A sweeping roller throws grit, screws and paper straight up a throat at 3.8 m/s. Design the piece above the throat that turns this stream into two bins, one in front and one behind.

Measured from the floor (z) and from the machine's nose (y), the throat's walls have their faces at y 376.5 and y 406, and both end at z 145. The bins open outward from there. The piece belongs to a debris tray that slides out sideways under a fixed ceiling at z 190. The tray's end plates stand 562 mm apart and reach up to z 184; the piece has to span them without other support. Debris is often damp, and the tray gets hosed out and knocked empty. We build 300 a year.

A wedge pointing down into the stream splits it and throws each half over its own brim. I fold it from one strip of 1 mm stainless 304, which stands wet grit and hosing, and TIG weld it to the tray's end plates. The fold also makes it stiff enough to span 562 mm alone.

Both flanks lie at 45°, so debris that comes straight up leaves sideways. The tip is on the throat's middle, at y 391 and about 20 mm above the brims. That leaves a passage of about 24 mm on each side, which sets the largest piece the tray can swallow. The upper edges lie at y 372 and 410, about 4 mm beyond the throat's walls, so nothing thrown straight up can pass beside the wedge. They end just under z 184, level with the end plates and 6 mm clear of the ceiling.

The model, in build123d:

```python
"""Tray ridge."""

import math
from build123d import *

Z = Vector(0, 0, 1)
MEDIUM = 5
SWEEP_HALF = 280
TRAY_TOP = 184
RIDGE = (391, 19)
TRAY_SHEET = 1


def sin(a):
    return math.sin(math.radians(a))


def tan(a):
    return math.tan(math.radians(a))


def shrunk(points, inset):
    """The corners of an outline that lies inset inside the given one."""
    at = [Vector(p[0], p[1]) for p in points]
    hand = math.copysign(1, sum(a.cross(b).Z for a, b in zip(at, at[1:] + at[:1])))
    out = []
    for k, p in enumerate(points):
        a, b = (at[k] - at[k - 1]).normalized(), (at[(k + 1) % len(at)] - at[k]).normalized()
        moved = at[k] + Z.cross(a + b) * (hand * inset / (1 + a.dot(b)))
        r = p[2] if len(p) > 2 else 0
        out.append((moved.X, moved.Y, r and max(r - math.copysign(1, hand * a.cross(b).Z) * inset, 0)))
    return out


def outline(points, inset=0):
    """A face of lines and corner arcs."""
    points = shrunk(points, inset)
    at, bends = [Vector(p[0], p[1]) for p in points], []
    for k, (_, _, r) in enumerate(points):
        a, b = (at[k - 1] - at[k]).normalized(), (at[(k + 1) % len(at)] - at[k]).normalized()
        half = a.get_angle(b) / 2
        bends.append((at[k] + a * (r / tan(half)), at[k] + (a + b).normalized() * (r / sin(half) - r), at[k] + b * (r / tan(half))) if r else (at[k],))
    edges = []
    for bend, following in zip(bends, bends[1:] + bends[:1]):
        if len(bend) == 3:
            edges.append(Edge.make_three_point_arc(*bend))
        if (following[0] - bend[-1]).length > 1e-5:
            edges.append(Edge.make_line(bend[-1], following[0]))
    return Face(Wire(edges))


def prism(plane, points, low, high, inset=0):
    return Solid.extrude(plane.offset(low) * outline(points, inset), plane.z_dir * (high - low))


def folded(line, thick, r):
    """The section of a bent sheet with inside radius r, whose metal lies to the left of the line."""
    at = [Vector(p) for p in line]
    ways = [(b - a).normalized() for a, b in zip(at, at[1:])]
    near, far = [], []
    for k, p in enumerate(at):
        a, b = ways[max(k - 1, 0)], ways[min(k, len(ways) - 1)]
        q, turn = p + Z.cross(a + b) * (thick / (1 + a.dot(b))), round(a.cross(b).Z, 6)
        near.append((p.X, p.Y, turn and r + thick * (turn > 0)))
        far.append((q.X, q.Y, turn and r + thick * (turn < 0)))
    return near + far[::-1]


SWEEP_SIDE = SWEEP_HALF + MEDIUM
TRAY_X = (-SWEEP_HALF + 3, SWEEP_SIDE)


def tray_sheet(line):
    with BuildPart() as sheet:
        add(prism(Plane.YZ, folded(line, TRAY_SHEET, 1.5), *TRAY_X))
    return sheet.part


(y, half), top = RIDGE, TRAY_TOP - TRAY_SHEET

result = tray_sheet([(y - half, top), (y, top - half), (y + half, top)])
```
